The right fin of a twin-boom aircraft ties boom, tailplane and rudder together. Datum in mm: where the boom's axis enters the fin; y aft, z up, x inboard.

- Boom: carbon tube, 20 mm, bonded 70 deep, falling 1° aft.
- Tailplane: end face at x 30; symmetrical section, chord 200 from y 45, 26 thick. From that face an 8 mm pin at y 99 reaches 32 into the fin and is tapped M4 in its end; an 8 mm spar at y 159 reaches 16. It must come off.
- Rudder: hinge line from y 333, z 273 to y 187, z 8, with hinges 104, 180 and 272 down it, on 3 mm legs 24 long. It is put on from straight behind.
- Servo on an outboard cover, 50 x 47 and 1.5 thick; shaft at y 162, z 87. Its lead comes through the boom.
- Loads: 36 N from the tailplane, 40 N sideways.
- 60 a year; no moulds.

Four neighbours meet at odd angles in one thin body. PA12 powder printing sets all their seats in one piece, with a 0.8 mm skin between them.

- The boom's socket is bored 20.3 mm for glue and faired into the fin.
- A stub with the tailplane's section reaches inboard to 0.2 mm short of its end face. Pin and spar slide into bores of 8.3 mm; being 60 mm apart, they stop the tailplane from twisting. The stub is hollow round their bosses, and the inboard skin is cut away there. On the outboard skin alone, the spar's boss would be a stalk 38 mm long on 0.8 mm of nylon: half of the 36 N, about 30 mm out, would turn it with 540 N mm, more than so thin a skin bears. A 2 mm rib across the stub's mouth therefore ties both bosses to the stub's skin; a 14 mm hole in it, between them, lets the powder out.
- One M4 screw from outboard draws on the pin through 9 mm of solid nylon, its head partly sunk in an 8.4 mm bore. With it out, and both booms drawn from the wing, the fin slides 32 mm outboard off the pin and frees the tailplane.
- The rudder's hinge line is raked, but the rudder comes from straight behind. The hinge seats therefore open upward, so that the slanted legs can enter.
- The servo's cover lies in a framed recess, about level with the skin.
- A slit and shallow grooves mark out a tab low on the trailing edge. It can't be bent for trim, as the nylon under the grooves is solid and 8 to 10 mm thick; the rudder does the trimming, so slit and grooves can be left out. The model below still has them.

CAD program (FreeCAD, mm):

```python
"""Fin right. The axes run as in the brief, but the brief's datum lies at (328, 1697, 428)."""

import math
import FreeCAD as App
import Part
from FreeCAD import Vector

SKIN = 0.8
BOND = 0.15  # glue line
SEAM = 0.8  # gap round the rudder; width of the tab's slit and grooves
M4_CLEAR = 4.5
BOOM_X, TAIL_Z, TAIL_HALF = 328, 428, 298
FIN = {
    z: (y, BOOM_X, chord, thick, 0, 0)
    for z, y, chord, thick in [(330, 1825, 157, 12), (415, 1699, 249, 23), (441, 1698, 246, 24), (625, 1862, 172, 15), (640, 1878, 164, 13.5), (650, 1894, 153, 12), (657, 1922, 128, 9), (662, 1965, 88, 5), (666, 2030, 25, 2)]
}
TAILPLANE = {x: (1742, TAIL_Z, 200, 26, 0, 0) for x in (-BOOM_X, BOOM_X)}
TRIM_TAB = [(1896, 403), (1926, 330)]
LAP_TO = 0.94
BOOM_D, BOOM_BORE, BOOM_RISE = 20, 18, 1
BOOM_ENTRY = 1697
BOOM_BACK = 70
SOCKET_D = 24
TAIL_PIN_Y = 1796
TAIL_PIN_D = 8
TAIL_PIN_OUT = 32
TAIL_SPAR_Y = 1856
TAIL_SPAR_D = 8
STUB_RIB, POWDER_D = 2, 14  # thickness of the rib across the stub's mouth; the hole in it
RUDDER_TOP, RUDDER_FOOT, RUDDER_HINGES, RUDDER_HORN = (2030, 701), (1884, 436), (104, 180, 272), 246
RUDDER_BOTTOM, RUDDER_GAP = 448, 3
HINGE_D, HINGE_LEG = 3, 24
MICRO = dict(case=(29, 13, 26), offset=7, cover=(25, 9))
SERVO_NECK = 5
COVER_THICK = 1.5
COVER_LIP = 10
SHORT_LINK = 60
COVER_GAP = 0.6  # round a servo's cover
PILOT = 1.7


def sin(degrees):
    return math.sin(math.radians(degrees))


def cos(degrees):
    return math.cos(math.radians(degrees))


def frame(origin, x, z):
    x, z = Vector(x), Vector(z)
    return App.Placement(Vector(origin), App.Rotation(x, z.cross(x), z, "ZXY"))


def put(place, shape):
    return shape.transformed(place.toMatrix())


def rod(a, b, d):
    a, b = Vector(a), Vector(b)
    return Part.makeCylinder(d / 2, (b - a).Length, a, b - a)


def slab(xs=(-1400, 1400), ys=(-100, 2200), zs=(0, 800)):
    return Part.makeBox(xs[1] - xs[0], ys[1] - ys[0], zs[1] - zs[0], Vector(xs[0], ys[0], zs[0]))


def about(middle, width):
    return middle - width / 2, middle + width / 2


def foil_row(stations, at):
    keys = sorted(stations)
    k = min(max(sum(key <= at for key in keys), 1), len(keys) - 1)
    t = (at - keys[k - 1]) / (keys[k] - keys[k - 1])
    return [a + (b - a) * t for a, b in zip(stations[keys[k - 1]], stations[keys[k]])]


def foil_point(stations, at, s, side=0, inset=0):
    """A NACA four-digit section at the share s of its chord: side 1 is the upper face, -1 the lower, 0 the camber line."""
    lead, level, chord, thick, camber, rise = foil_row(stations, at)
    half = 5 * thick * (0.2969 * math.sqrt(s) - 0.126 * s - 0.3516 * s**2 + 0.2843 * s**3 - 0.1015 * s**4) + 0.3 * s
    line = camber * (s * (0.8 - s) / 0.16 if s < 0.4 else (0.2 + 0.8 * s - s * s) / 0.36) + rise * s
    turn, swept = math.atan2(math.sqrt(s), 0.1), 2.2 if stations is FIN else 1
    return lead + s * chord + swept * inset * math.cos(turn), level + line + side * (half - inset * math.sin(turn))


def foil_outline(stations, at, inset=0):
    """The section in its place; an inner one stops short of the solid trailing edge."""
    last, count = LAP_TO if inset else 1, 11
    points = []
    for k in range(-count, count + 1):
        y, level = foil_point(stations, at, last * (1 - cos(90 * k / count)), math.copysign(1, k), inset)
        points.append(Vector(level, y, at) if stations is FIN else Vector(at, y, level))
    curve = Part.BSplineCurve()
    curve.interpolate(Points=points, Parameters=[float(i) for i in range(len(points))])
    return Part.Wire([curve.toShape(), Part.LineSegment(points[-1], points[0]).toShape()])


def span_body(stations, xs, inset=0):
    return Part.makeLoft([foil_outline(stations, x, inset) for x in xs], True, True)


def fin_body(inset=0):
    zs = sorted(FIN) if not inset else [min(FIN) + inset, *sorted(FIN)[1:-3]]
    return Part.makeLoft([foil_outline(FIN, z, inset) for z in zs], True, True)


class Surface:
    """A control surface. Its frame has x along the hinge line, y aft and z away from the horn."""

    def __init__(self, a, b, up, radii, hinges, horn, servo, link):
        a, b, up = Vector(a), Vector(b), Vector(up)
        along = (b - a).normalize()
        self.place = frame(a, along, up - along * along.dot(up))
        self.length, self.radii, self.servo = (b - a).Length, radii, servo
        self.hinges = [self.place * frame((x, 0, 0), (0, 1, 0), (1, 0, 0)) for x in hinges]
        # Horn and servo frames have z along the shaft, x aft and y out along the arm.
        self.horn = self.place * frame((horn, 0, 0), (0, 1, 0), (-1, 0, 0))
        self.shaft = self.horn * App.Placement(Vector(-link, 0, 0), App.Rotation())


RUDDER = Surface((BOOM_X, *RUDDER_TOP), (BOOM_X, *RUDDER_FOOT), (1, 0, 0), (4.2, 7), RUDDER_HINGES, RUDDER_HORN, MICRO, SHORT_LINK)
RUDDER_RAKE = (RUDDER_TOP[0] - RUDDER_FOOT[0]) / (RUDDER_TOP[1] - RUDDER_FOOT[1])
BOOM = frame((BOOM_X, BOOM_ENTRY, TAIL_Z), (1, 0, 0), (0, -cos(BOOM_RISE), sin(BOOM_RISE)))  # z forward, y up


def surface_zone(surface, grow):
    """The room that a control surface takes, with its round nose, grown by so much."""
    wires, (r0, r1) = [], surface.radii
    for x in (-grow, surface.length + grow):
        r = r0 + (r1 - r0) * x / surface.length
        y, r = -0.5 * r - grow, r + grow
        z = math.sqrt(r * r - y * y)
        corners = [Vector(x, *p) for p in [(y, -z), (y, -40), (150, -40), (150, 40), (y, 40), (y, z)]]
        nose = Part.Arc(corners[-1], Vector(x, -r, 0), corners[0]).toShape()
        wires.append(Part.Wire([nose, *(Part.LineSegment(a, b).toShape() for a, b in zip(corners, corners[1:]))]))
    zone = put(surface.place, Part.makeLoft(wires, True, True))
    return zone.common(slab(zs=(RUDDER_BOTTOM - grow - (RUDDER_GAP - SEAM), 800)))


def cover_extent(servo):
    """A servo's cover in the servo's frame: along the case, and along the shaft."""
    return about(-servo["offset"], 2 * servo["cover"][0]), (-SERVO_NECK - servo["case"][2] - 6, COVER_LIP)


def cover_holes(servo):
    (x0, x1), (z0, z1) = cover_extent(servo)
    return [(x, z) for x in (x0 + 4, x1 - 4) for z in (z0 + 4, z1 - 4)]


def hinge_seat(d, length):
    """A raked rudder is put on from straight behind, so its hinges' seats open upward."""
    half = d / 2 - 0.01
    corners = [(0, 0), (-length, 0), (-length, -d / 2), (0, -d / 2 - length * RUDDER_RAKE), (0, 0)]
    opening = Part.Face(Part.makePolygon([Vector(x, -half, z) for x, z in corners])).extrude(Vector(0, 2 * half, 0))
    return rod((0, 0, 0), (-length, 0, 0), d).fuse(opening).removeSplitter()


def fixed_bosses(surface):
    """What stands inside the fixed shell: hinge bosses and the frame of the servo's hatch."""
    (x0, x1), (z0, z1), level = *cover_extent(surface.servo), surface.servo["cover"][1]
    hinges = [put(hinge, hinge_seat(HINGE_D + 3, HINGE_LEG + 1)) for hinge in surface.hinges]
    return [*hinges, put(surface.shaft, slab((x0 - 1.8, x1 + 1.8), (level - COVER_THICK - 5.5, level + 12), (z0 - 1.8, z1 + 1.8)))]


def fixed_cuts(surface):
    (x0, x1), (z0, z1), level = *cover_extent(surface.servo), surface.servo["cover"][1]
    deep = (level - COVER_THICK - 6, level)
    bay = slab((x0 - COVER_GAP, x1 + COVER_GAP), (level - COVER_THICK, level + 12), (z0 - COVER_GAP, z1 + COVER_GAP))
    bay = bay.fuse([
        slab((x0 + 2, x1 - 2), deep, (z0 + 8, z1 - 8)),
        slab((x0 + 8, x1 - 8), deep, (z0 + 2, z1 - 2)),
        *(rod((x, deep[0], z), (x, level, z), PILOT) for x, z in cover_holes(surface.servo)),
    ]).removeSplitter()
    return [put(surface.shaft, bay), *(put(hinge, hinge_seat(HINGE_D + 2 * BOND, HINGE_LEG + 2)) for hinge in surface.hinges)]


def across_tail(y, xs, d):
    return rod((xs[0], y, TAIL_Z), (xs[1], y, TAIL_Z), d)


side = -1

stub, r = BOOM_X - TAIL_HALF - 0.2, SOCKET_D / 2


def out(a, b):
    return sorted((BOOM_X + side * a, BOOM_X + side * b))


(ty, tz), (by, bz) = TRIM_TAB
tab_line = frame((BOOM_X, ty, tz), (1, 0, 0), (0, by - ty, bz - tz))

# Fairing, turned about the boom's axis
points = [Vector(0, y, -x) for x, y in [(-3, r + 0.5), (50, r + 2.5), (100, r + 2), (175, 4)]]
flank = Part.BSplineCurve()
flank.interpolate(points)
ends = Part.makePolygon([points[-1], Vector(0, 0, -175), Vector(0, 0, 3), points[0]])
profile = Part.Face(Part.Wire([flank.toShape(), *ends.Edges]))
fairing = put(BOOM, profile.revolve(Vector(0, 0, 0), Vector(0, 0, 1), 360))

room = fin_body(SKIN).fuse(span_body(TAILPLANE, out(-stub - 1, 0), SKIN))
room = room.cut(surface_zone(RUDDER, SEAM + SKIN))
for boss in [
    put(BOOM, rod((0, 0, 5), (0, 0, -BOOM_BACK - 2), SOCKET_D)),
    across_tail(TAIL_PIN_Y, out(-stub - 2, 20), TAIL_PIN_D + 5),
    across_tail(TAIL_SPAR_Y, out(-stub - 2, 20), TAIL_SPAR_D + 3.5),
    slab(out(-stub - 2, STUB_RIB - stub)),  # rib that ties both bosses to the stub's skin
    put(tab_line, slab((-20, 20), about(0, 3), (-2, 90))),
    slab(ys=(ty - 1, 2100), zs=about(tz, 3)),
    *fixed_bosses(RUDDER),
]:
    room = room.cut(boss)

shell = fin_body().fuse(fairing).fuse(span_body(TAILPLANE, out(-stub, 0)))
for tool in [
    surface_zone(RUDDER, SEAM),
    room,
    *fixed_cuts(RUDDER),
    put(BOOM, rod((0, 0, 5), (0, 0, -BOOM_BACK), BOOM_D + 2 * BOND)),
    put(BOOM, rod((0, 0, -BOOM_BACK + 1), (0, 0, -BOOM_BACK - 4), BOOM_BORE - 1)),
    across_tail(TAIL_PIN_Y, out(-stub - 1, TAIL_HALF + TAIL_PIN_OUT - BOOM_X), TAIL_PIN_D + 0.3),
    across_tail(TAIL_PIN_Y, out(0, 30), M4_CLEAR),
    across_tail(TAIL_PIN_Y, out(11, 30), 8.4),
    across_tail(TAIL_SPAR_Y, out(-stub - 1, 0), TAIL_SPAR_D + 0.3),
    across_tail((TAIL_PIN_Y + TAIL_SPAR_Y) / 2, out(-stub - 1, STUB_RIB + 1 - stub), POWDER_D),  # lets the powder out
    slab(ys=(ty, 2100), zs=about(tz, SEAM)),  # trim tab
    put(tab_line, slab((-20, 20), about(0, SEAM), (0, 90))).cut(fin_body(0.5)),
    put(tab_line, rod((0, -4, 35), (0, 4, 35), 5)),
]:
    shell = shell.cut(tool)

result = shell.removeSplitter()
Part.show(result)
```
